Halfway down each leg of a drone's landing gear, a cross tube ties the leg to the one opposite. The joint is a pair of facing halves that close round both tubes; this is one half, and we need 800 a year.

Take the datum where the two tube axes meet. The leg is a 25 mm aluminium tube that runs straight through. The cross tube is 20 mm outside and 17 mm inside; it leaves at 72° to the leg and ends 19 mm from the datum. Both axes lie in the plane between the halves. M4 bolts pass square to that plane, one through the leg at the datum and one through the cross tube 37 mm out, with 7 mm heads and nuts.

A hard landing pulls the cross tube out with about 400 N. It gets wet, with grit and detergent.

Eight hundred identical halves a year justify a mould, and glass-filled nylon takes the wet and the knocks. Splitting the joint on the plane of the tubes lets each half draw straight out of the tool, with no slides.

The seats are half-bores of 25.1 and 20.1 mm with 3 mm of wall. Each half stops 0.3 mm short of the middle plane, so the pair closes with a 0.6 mm gap and the bolts can grip the tubes. Behind the cross tube's end the bore steps down to 17 mm, which leaves a ledge for the tube to stop on.

Bosses 10 mm wide at the top give the bolt heads and nuts a flat seat. This half takes 200 N of the pull on a 4 mm bolt through about 4 mm of nylon, or 13 MPa. The end faces have 1 degree of draft. The leg sleeve's ends are drafted before the cross tube's sleeve joins it, which keeps that sleeve's 26 mm round whole in the sharp corner between the two. Cut afterwards, the draft would nick the round 0.8 mm deep, leave 2.1 mm of wall and undercut the draw by 0.5 mm.

CAD program (CadQuery, mm):

```python
"""Leg collar B."""

import math
import cadquery as cq

SIDES = (-1, 1)  # the two ways along an axis
CLEAR = {3: 3.4, 4: 4.5, 5: 5.5, 6: 6.6}  # ISO 273 medium


def sin(degrees):
    return math.sin(math.radians(degrees))


def cos(degrees):
    return math.cos(math.radians(degrees))


def tan(degrees):
    return math.tan(math.radians(degrees))


LEG_D = 25
SKID_D = 20
SPLAY = 18
TUBE_PLAY = 0.1  # clamp and socket bores over the tube
FITTING_WALL, FITTING_RUN, FITTING_BOSS = 3, 36, 10
COLLAR_ANGLE, COLLAR_LENGTH, COLLAR_LEDGE, COLLAR_BOLT_AT = 90 - SPLAY, 48, 19, 37
COLLAR_GAP, COLLAR_DRAFT = 0.6, 1  # the bolts draw the two shells shut


def rod(d, at, along, length):
    return cq.Workplane(cq.Plane(at, None, along)).circle(d / 2).extrude(length)


def cone(r1, r2, height, at, along, x=None):
    return cq.Solid.makeCone(r1, r2, height).moved(cq.Location(cq.Plane(at, x, along)))


hand = -1

way = cq.Vector(cos(COLLAR_ANGLE), sin(COLLAR_ANGLE), 0)
run_wide, wide = LEG_D + 2 * FITTING_WALL, SKID_D + 2 * FITTING_WALL

# Where each cross bolt stands, and the height of its boss.
bolts = [
    (cq.Vector(0, 0, 0), LEG_D / 2 + FITTING_WALL + 1),
    (way * COLLAR_BOLT_AT, SKID_D / 2 + FITTING_WALL + 1),
]

# A moulded tee: one tube runs through along x, the other ends on a ledge in the branch.
shell = rod(run_wide, (-FITTING_RUN / 2, 0, 0), (1, 0, 0), FITTING_RUN)
for s in SIDES:  # drafts the run's ends before the branch joins, which the cut would nick
    shell = shell.cut(rod(run_wide + 1, (s * FITTING_RUN / 2, 0, 0), (s, 0, tan(COLLAR_DRAFT)), 1))
shell = shell.union(
    cone(min(wide, run_wide) / 2 - 1, wide / 2, COLLAR_LEDGE, (0, 0, 0), way, (0, 0, 1))
)
shell = shell.union(rod(wide, way * COLLAR_LEDGE, way, COLLAR_LENGTH - COLLAR_LEDGE))
for at, high in bolts:
    for s in SIDES:
        shell = shell.union(cone(FITTING_BOSS / 2 + 1, FITTING_BOSS / 2, high, at, (0, 0, s)))

# The run, the branch's socket and the core behind it
shell = (
    shell
    .cut(rod(LEG_D + TUBE_PLAY, (-COLLAR_LENGTH, 0, 0), (1, 0, 0), 2 * COLLAR_LENGTH))
    .cut(rod(SKID_D + TUBE_PLAY, way * COLLAR_LEDGE, way, COLLAR_LENGTH))
    .cut(rod(min(LEG_D, SKID_D) - 3, (0, 0, 0), way, COLLAR_LENGTH))
)
for at, high in bolts:
    shell = shell.cut(rod(CLEAR[4], at + cq.Vector(0, 0, high), (0, 0, -1), 2 * high))

# One shell of the two
shell = shell.intersect(
    cq.Workplane("XY", origin=(0, 0, COLLAR_GAP / 2)).box(200, 200, 50, centered=(True, True, False))
)
shell = shell.cut(
    rod(run_wide + 1, way * COLLAR_LENGTH, way + cq.Vector(0, 0, tan(COLLAR_DRAFT)), 1)
)  # drafts the branch's end
if hand < 0:
    shell = shell.mirror("XY")

result = shell
```
